When a robot mower runs into a tree, its floating shell stops and the chassis carries on until two buffers end the movement. Design the buffer.

It sits on a round boss that hangs from the shell and holds a magnet of 8 mm diameter. Measured up from the boss's lower tip, the boss is 11.6 mm across at 0 and 11.75 mm at 7 mm, where ribs cross it. Round the boss, on the chassis, stands a fence of 34 mm inner diameter, which reaches from 4.5 mm below the tip to 4.5 mm above it. The shell needs at least 5 mm of free float every way before contact.

The mower weighs 9.5 kg and moves at 0.38 m/s; the two buffers share the blow. Rain and mud get in, and the part must stay on without glue. 40,000 a year.

The blow holds 0.5 x 9.5 x 0.38² = 0.69 J, about 0.34 J for each buffer. A plain ring of EPDM takes it from any direction and stands weather and mud.

An outside diameter of 22 mm leaves (34 − 22) / 2 = 6 mm of float and still gives 5.4 mm of rubber round the boss. The bore is 11.2 mm, so it stretches over the 11.6 mm boss and grips it. The ring is 7 mm high and pushes up until it meets the ribs, which set its position.

Its lower 4 mm are cylindrical and face the fence; above that the rim tapers by 2 mm. It is pressed in a simple two-part mould with the parting at its foot. How hard the last part of the blow feels has to be tested.

The part in CadQuery (millimetres):

```python
"""Bump buffer. A soft ring round a magnet's boss, which takes the blow at the end of the shell's float."""

import cadquery as cq

MAGNET_D = 8
BUMP_BOSS_D = MAGNET_D + 3.6
BUFFER_D = 22
BUFFER_H = 7

# points (radius, z), turned about z
buffer = (
    cq.Workplane("XZ")
    .polyline([
        (BUMP_BOSS_D / 2 - 0.2, 0),
        (BUFFER_D / 2, 0),
        (BUFFER_D / 2, BUFFER_H - 3),
        (BUFFER_D / 2 - 2, BUFFER_H),
        (BUMP_BOSS_D / 2 - 0.2, BUFFER_H),
    ])
    .close()
    .revolve(360, (0, 0, 0), (0, 1, 0))
)

result = buffer
```
